This is the member between a robot's shoulder and elbow, 1100 mm from axis to axis, 400 a year. Take x from shoulder to elbow, angles from x, and z away from the two reducers, whose output faces lie at z 0: the shoulder's is 330 mm across with twelve M20 on a 240 circle, the elbow's 240 with twelve M16 on 180, and their screws go in from the arm's side. A 50 mm pin, pressed in 70 deep from a face at z 156, stands 185 mm from the shoulder axis at 100° and pulls with 47 kN. Stop pins with 45 mm shanks, 52 long, sit on the reducer side at 275 mm, −34° and 150° about the shoulder, and 231 mm, −163° and 157° about the elbow, and take up to 67 kN. Peak drive torque is 17.5 kNm; 8 mm gauge pins (293 mm, 13° about the shoulder; 200 mm, 180° about the elbow), a cable clamp on one M8 at x 235, y −120 on the face at z 156, and a spare M6 fixing for a hose clip on the reducer side complete it. On the face at z 156, round covers of 306 mm at the shoulder and 242 mm at the elbow are each held by six M6, on circles of 292 and 228.

Bending and twisting together call for a closed box. I cast it hollow in ductile iron, which is stiff and takes the bosses for pins and stops in one piece.

The walls are mostly 11 to 12 mm, and thin to some 8 mm where the broad faces round off toward their edges. Near the shoulder the section is some 348 × 148 mm; as a plain box it sees about 19 MPa at 17.5 kNm, and some 23 MPa with its edges rounded as drawn, so stiffness governs.

The reducers' screws need a way in. Round openings of 276 and 212 mm in the far face clear the screw heads, which reach out to 270 and 204. The same openings carry the casting core and let its sand out. Each reducer sits in a recess 4 mm deep, on a floor 28 mm thick.

The pulling pin would flex a single wall. A hollow post, 84 mm outside and 42 inside, ties its boss to both walls. The stop pins stand in 72 mm bosses. Three run into the box; the one at 150° about the shoulder stands just outside it, on a web 70 mm wide and 68 deep.

The part in build123d (millimetres):

```python
"""Link arm."""

import math
from bisect import bisect
from collections import namedtuple
from functools import cache
from itertools import accumulate
from build123d import *

HERE, CUT = Location(), Mode.SUBTRACT
SHOULDER_OUT, SHOULDER_UP = 350, 750
LINK_LENGTH = 1100
LINK_RISE = 40  # above the level, leaning back
POSE = {"A1": 90, "A2": LINK_RISE - 180, "A3": 180 - LINK_RISE, "A4": 0, "A5": -90, "A6": 0}  # as the controller counts
LIMITS = {"A1": (-185, 185), "A2": (-146, 0), "A3": (-119, 155), "A4": (-350, 350), "A5": (-125, 125), "A6": (-350, 350)}
STOCK, DRAFT, LEAD_IN = 3, 2, 1
PITCH = {3: 0.5, 4: 0.7, 5: 0.8, 6: 1, 8: 1.25, 10: 1.5, 12: 1.75, 16: 2, 20: 2.5, 24: 3}
CLEARANCE = {3: 3.4, 4: 4.5, 5: 5.5, 6: 6.6, 8: 9, 10: 11, 12: 13.5, 16: 17.5, 20: 22, 24: 25}
Reducer = namedtuple("Reducer", "flange pilot carrier length front seat case_bolts carrier_bolts bore kg")
Bolts = namedtuple("Bolts", "count d circle")
MAIN_GEAR = Reducer(450, 380, 330, 115, 30, 80, Bolts(16, 16, 410), Bolts(12, 20, 240), 57, 95)
ELBOW_GEAR = Reducer(325, 282, 240, 115, 35, 70, Bolts(16, 12, 304), Bolts(12, 16, 180), 57, 50)
SPIGOT = 4
HUB_FLOOR = 28
BUFFER_SIZE = (120, 48, 50)
STOP_PIN = (50, 46, 45, 52)
STOP_BOSS_D = 72
A2_BUFFER, A3_BUFFER = (262, 49), (215, 165)  # radius and angle about the axis
GAUGE_D, GAUGE_DEEP, GAUGE_BOSS = 8, 12, 26
A2_GAUGE = (293, 27)
A3_GAUGE = (200, 180 + LINK_RISE)
DRUM_PIVOT, CRANK_R = Vector(385, 390, 618), 185
PIN_D = 50
CRANK_SHANK = 70
LINK_MID, LINK_FAR = 76, 156
LINK_ROWS = [(-232, -234, 234, 2, 150, 5), (60, -252, 222, 2, 150, 5), (140, -258, 176, 2, 150, 4.5), (230, -256, 122, 2, 150, 4), (330, -248, 100, 2, 150, 4),
             (520, -224, 102, 2, 150, 4), (780, -190, 116, 2, 150, 4), (950, -176, 152, 2, 150, 4.5), (1050, -172, 170, 2, 150, 5), (1272, -172, 172, 2, 150, 5)]
LINK_ENDS = dict(start=(232, "z"), end=(172, "z"))
LINK_CORE = [(-342, -160, 220), (161, -257, 850), (863, -169, 2080), (1249, -155, 150), (1274, 204, 165), (743, 98, 1050), (252, 86, 320), (-78, 316, 205)]
LINK_CORE_H, LINK_CORE_R = 124, 55  # leaves walls of mostly 11 to 12, and some 8 toward the rounded edges
LINK_HUBS = [(0, MAIN_GEAR, 276), (LINK_LENGTH, ELBOW_GEAR, 212)]  # x, reducer, hand hole
HATCH_RIM = 15
HATCH_SCREWS = 6
HATCH_PHASE = 0.8
CRANK_POST = (84, 42, 24)  # it ties the crank pin's boss to both walls: outside, cored hole and its floor
LINK_VENT, LINK_CLAMP = (640, -40, 44), (235, -120, 4)  # x, y, diameter; x, y, heading
LINK_SPARE = (728, 53, 20)  # a blanked fixing for a hose clip: x, y, diameter of its boss


def polar(r, angle):
    return r * math.cos(math.radians(angle)), r * math.sin(math.radians(angle))


def up(z):
    return Pos(0, 0, z)


def down(z):
    """At height z, facing the other way."""
    return Pos(0, 0, z) * Rot(180, 0, 0)


def spots(place, points):
    return [place * Pos(*p) for p in points]


def corners(length, width):
    return [(a * length / 2, b * width / 2) for a in (-1, 1) for b in (-1, 1)]


def circle_of(place, bolts, phase=0.5):
    return spots(place, [polar(bolts.circle / 2, (k + phase) * 360 / bolts.count) for k in range(bolts.count)])


Holes = namedtuple("Holes", "kind places d depth through sunk pitch", defaults=(False, None, None))


def tapped(places, d, depth, through=False, sunk=None):
    return Holes("tap", places, d, depth, through, sunk, PITCH[d])


def clear(places, screw, depth, sunk=None):
    return Holes("drill", places, CLEARANCE[screw], depth, True, sunk)


def gauge_hole(place, through=None):
    return Holes("ream", [place], GAUGE_D, through or GAUGE_DEEP, bool(through))


def outline(points):
    """A sketch through (x, y), or (x, y, corner radius)."""
    with BuildSketch() as sketch:
        with BuildLine():
            Polyline([p[:2] for p in points], close=True)
        make_face()
        for x, y, r in (p for p in points if len(p) == 3):
            fillet(sketch.vertices().sort_by_distance((x, y, 0))[0], r)
    return sketch.face()


def slab(length, width, r=0):
    return outline([(x, y, r) if r else (x, y) for x, y in (corners(length, width)[k] for k in (0, 2, 3, 1))])


def turned(section, place=HERE, mode=Mode.ADD):
    """Revolves (radius, z) about the place's z."""
    revolve(place * (Plane.XZ * outline(section)), Axis(place), mode=mode)


def disc(d, z0, z1, place=HERE, mode=Mode.ADD):
    with Locations(place * up((z0 + z1) / 2)):
        Cylinder(d / 2, abs(z1 - z0), mode=mode)


def brick(xs, ys, zs, place=HERE, mode=Mode.ADD):
    with Locations(place * Pos(min(xs), min(ys), min(zs))):
        Box(*(abs(b - a) for a, b in (xs, ys, zs)), align=Align.MIN, mode=mode)


def prism(face, height, place=HERE, taper=0, mode=Mode.ADD):
    extrude(place * face, height, taper=taper, mode=mode)


def boss(d, height, place, draft=DRAFT, mode=Mode.ADD):
    """A cast boss whose top, of diameter d, lies at the place."""
    turned([(0, 0), (d / 2, 0), (d / 2 + height * math.tan(math.radians(draft)), -height), (0, -height)], place, mode)


def seat(d, depth, place):
    """A bore with its lead-in, sunk from the place."""
    turned([(0, 0), (d / 2 + LEAD_IN, 0), (d / 2, -LEAD_IN), (d / 2, -depth), (0, -depth)], place, CUT)


def drilled(*sets):
    tools = []
    for h in sets:
        section = [(0, 0), (h.d / 2, 0), (h.d / 2, -h.depth)]
        if h.sunk:
            section[:1] = [(0, h.sunk[1]), (h.sunk[0] / 2, h.sunk[1]), (h.sunk[0] / 2, 0)]
        if h.kind == "tap" and not h.through:
            core = (h.d - h.pitch) / 2
            section += [(core, -h.depth), (core, -h.depth - 2 * h.pitch)]
        tool = Solid.revolve(Plane.XZ * outline([*section, (0, section[-1][1])]), 360, Axis.Z)
        tools += [place * tool for place in h.places]
    add(tools, mode=CUT)


def cross_section(x, y0, y1, z0, z1, n, mid, slope):
    """The outline across X at x. n: 2 an ellipse, 6 nearly square. Both halves lean in from mid by slope, the draft."""
    y, half, edges = (y0 + y1) / 2, (y1 - y0) / 2, []
    for high in (z1 - mid, z0 - mid):
        lean = min(slope * abs(high), 0.6 * half)
        turns = [k * math.pi / 400 for k in range(401)]
        rise = [abs(math.sin(t)) ** (2 / n) if 0 < k < 400 else 0 for k, t in enumerate(turns)]
        fine = [(x, y + (half - lean * r) * math.copysign(abs(math.cos(t)) ** (2 / n), math.cos(t)), mid + high * r) for t, r in zip(turns, rise)]
        run = [0, *accumulate(math.dist(a, b) for a, b in zip(fine, fine[1:]))]
        marks = [(bisect(run, s := run[-1] * k / 12) - 1, s) for k in range(1, 12)]
        points = [fine[0], *([a + (b - a) * (s - run[i]) / (run[i + 1] - run[i]) for a, b in zip(fine[i], fine[i + 1])] for i, s in marks), fine[-1]]
        ways = [Vector(0, -lean, way * high).normalized() * (run[-1] / 12) for way in (1, -1)]
        edges.append(Edge.make_spline([Vector(*p) for p in points], ways, parameters=list(range(13)), scale=False))
    return Wire(edges)


def barrel_end(row, depth, how):
    """Rows that close an end as a barrel about "y" or "z"."""
    x, y0, y1, z0, z1, n = row
    y, mid, rows = (y0 + y1) / 2, (z0 + z1) / 2, []
    for f in (0.12, 0.2, 0.3, 0.4, 0.5, 0.6, 0.7, 0.8, 0.87, 0.93, 0.97, 0.99, 1):
        fy, fz = (1, f) if how == "y" else (f, 1 - (1 - f) ** 4 * 1.3)
        rows.append((x + depth * (1 - math.sqrt(1 - f * f)), y + (y0 - y) * fy, y + (y1 - y) * fy, mid + (z0 - mid) * fz, mid + (z1 - mid) * fz, n))
    return rows


def even(rows, count=28):
    """Rows at even steps, on curves that pass through the given ones and never overshoot them."""
    steps = [math.hypot(b[0] - a[0], max(abs(v - u) for u, v in zip(a[1:5], b[1:5]))) for a, b in zip(rows, rows[1:])]
    rates = [[(v - u) / h for u, v in zip(a, b)] for a, b, h in zip(rows, rows[1:], steps)]
    slopes = [rates[0], *([2 * p * q / (p + q) if p * q > 0 else 0 for p, q in zip(a, b)] for a, b in zip(rates, rates[1:])), rates[-1]]
    out = []
    for i in range(count):
        s, k = i * sum(steps) / (count - 1), 0
        while k < len(steps) - 1 and s > steps[k]:
            s, k = s - steps[k], k + 1
        t, h = s / steps[k], steps[k]
        out.append([(1 + 2 * t) * (1 - t) ** 2 * a + t * (1 - t) ** 2 * h * p + t * t * (3 - 2 * t) * b + t * t * (t - 1) * h * q
                    for a, b, p, q in zip(rows[k], rows[k + 1], slopes[k], slopes[k + 1])])
    return out


def body(rows, wall=0, start=None, end=None, at=Plane.XY, count=20):
    """A smooth solid along X through rows (x, y0, y1, z0, z1, n), parted half way up; with wall, the room inside it."""
    rows = [(x + wall * ((k == 0) - (k == len(rows) - 1)), y0 + wall, y1 - wall, z0 + wall, z1 - wall, n) for k, (x, y0, y1, z0, z1, n) in enumerate(rows)]
    if start:
        rows[:1] = barrel_end(rows[0], start[0] - wall, start[1])
    if end:
        rows[-1:] = barrel_end(rows[-1], wall - end[0], end[1])[::-1]
    rows, wires = even(rows, count), []
    for a, row, b in zip(rows[:1] + rows, rows, rows[1:] + rows[-1:]):
        steep = min(math.hypot(1, max(abs(b[1] - a[1]), abs(b[2] - a[2])) / (b[0] - a[0])), 4)
        wires.append(at * cross_section(*row, (row[3] + row[4]) / 2, math.tan(math.radians(1.5)) * steep))
    return Solid.make_loft(wires)


CRANK = Pos(*polar(CRANK_R, 90 + math.degrees(math.atan2(SHOULDER_UP - DRUM_PIVOT.Z, SHOULDER_OUT + DRUM_PIVOT.X))), LINK_FAR)


def stop_pins(x, axis, buffer, way):
    """Two pins on the link arm that meet the buffer one degree past the ends of the range."""
    (r, angle), reach = buffer, (BUFFER_SIZE[0] + STOP_PIN[0]) / 2
    gap = math.degrees(math.atan2(reach, r)) + 1
    low, high = sorted(LINK_RISE - angle + way * (limit - POSE[axis]) for limit in LIMITS[axis])
    return [Pos(x, 0) * Pos(*polar(math.hypot(r, reach), a)) * down(-SPIGOT) for a in (low - gap, high + gap)]


def hatch_bolts(hole):
    return Bolts(HATCH_SCREWS, 6, hole + HATCH_RIM + 1)


STOP_PINS = stop_pins(0, "A2", A2_BUFFER, 1) + stop_pins(LINK_LENGTH, "A3", A3_BUFFER, -1)
LINK_GAUGES = [Pos(x, 0) * Pos(*polar(r, LINK_RISE - angle)) * down(-SPIGOT) for x, (r, angle) in ((0, A2_GAUGE), (LINK_LENGTH, A3_GAUGE))]
LINK_HOLES = {**{f"carrier {k + 2}": clear(circle_of(Pos(x, 0, HUB_FLOOR), gear.carrier_bolts), gear.carrier_bolts.d, HUB_FLOOR) for k, (x, gear, _) in enumerate(LINK_HUBS)},
              "hatches": tapped([p for x, _, hole in LINK_HUBS for p in circle_of(Pos(x, 0, LINK_FAR), hatch_bolts(hole), HATCH_PHASE)], 6, 12),
              "clamps": tapped([Pos(*LINK_CLAMP[:2], LINK_FAR) * Rot(0, 0, LINK_CLAMP[2])], 8, 22, True),
              "spare": tapped([Pos(*LINK_SPARE[:2]) * down(0)], 6, 26, True),
              "A2 gauge": gauge_hole(LINK_GAUGES[0]), "A3 gauge": gauge_hole(LINK_GAUGES[1], 19),
              "gauge way": Holes("drill", [LINK_GAUGES[1] * down(-LINK_FAR)], GAUGE_D + 2, 16, True)}


@cache
def link_arm_room():
    with BuildPart() as room:
        prism(outline(LINK_CORE), LINK_CORE_H, up(LINK_MID - LINK_CORE_H / 2))
        levels = room.edges().group_by(Axis.Z)
        fillet(levels[0] + levels[-1], LINK_CORE_R)
        for x, gear, hole in LINK_HUBS:
            boss(gear.carrier, 40, Pos(x, 0, HUB_FLOOR + STOCK), 30, CUT)
            boss(hole + 40, 40, Pos(x, 0) * down(LINK_FAR - 22), 20, CUT)
        boss(CRANK_POST[0], LINK_FAR, CRANK * down(-LINK_FAR), 1, CUT)
        for place in STOP_PINS:
            boss(STOP_BOSS_D, STOP_PIN[3] + 10, place * down(-STOP_PIN[3] - 10), mode=CUT)
    return room.part


@cache
def link_arm_outside():
    with BuildPart() as link:
        add(body(LINK_ROWS, count=40, **LINK_ENDS))
        for x, gear, hole in LINK_HUBS:
            boss(gear.carrier + 30, 36, Pos(x, 0) * down(-SPIGOT - STOCK), 25)
            boss(hole + 2 * HATCH_RIM + 6, 34, Pos(x, 0, LINK_FAR + STOCK), 25)
        boss(PIN_D + 30, 64, CRANK * up(STOCK))
        for place in STOP_PINS:
            turned([(0, STOCK), (STOP_BOSS_D / 2, STOCK), (STOP_BOSS_D / 2 + 3, -SPIGOT - LINK_MID), (20, -SPIGOT - LINK_MID - 10), (0, -SPIGOT - LINK_MID - 10)], place)
        ear = STOP_PINS[1].position
        web = Rot(0, 0, math.degrees(math.atan2(ear.Y, ear.X))) * Pos(A2_BUFFER[0] - 32, 0)
        prism(slab(96, STOP_BOSS_D - 2, 8), LINK_MID - 8, web * down(LINK_MID + 2), DRAFT)
        for place in LINK_GAUGES:
            boss(GAUGE_BOSS, 24, place * up(STOCK), 15)
        for place in LINK_HOLES["clamps"].places:
            boss(44, 20, place * up(STOCK), 20)
        boss(LINK_SPARE[2], 12, LINK_HOLES["spare"].places[0], 30)
    return link.part


def link_arm_openings():
    """The cored holes: (diameter, z from, z to, place)."""
    x, y, d = LINK_VENT
    return [*[(hole - 2 * STOCK, LINK_MID, LINK_FAR + 10, Pos(at, 0)) for at, _, hole in LINK_HUBS], (d, -10, LINK_MID, Pos(x, y)),
            (CRANK_POST[1], CRANK_POST[2] - LINK_FAR, 10, CRANK)]


@cache
def link_arm_casting():
    with BuildPart() as link:
        add(link_arm_outside())
        add(link_arm_room(), mode=CUT)
        for opening in link_arm_openings():
            disc(*opening, CUT)
    return link.part


with BuildPart() as link:
    add(link_arm_casting())
    brick((-400, 1400), (-400, 400), (-SPIGOT, LINK_FAR), mode=Mode.INTERSECT)
    for x, gear, hole in LINK_HUBS:
        seat(gear.carrier, SPIGOT, Pos(x, 0) * down(-SPIGOT))
        disc(hole, HUB_FLOOR, LINK_FAR, Pos(x, 0), CUT)
    seat(PIN_D, CRANK_SHANK + 1, CRANK)
    for place in STOP_PINS:
        seat(STOP_PIN[2], STOP_PIN[3] + 1, place)
    drilled(*LINK_HOLES.values())

result = link.part
```
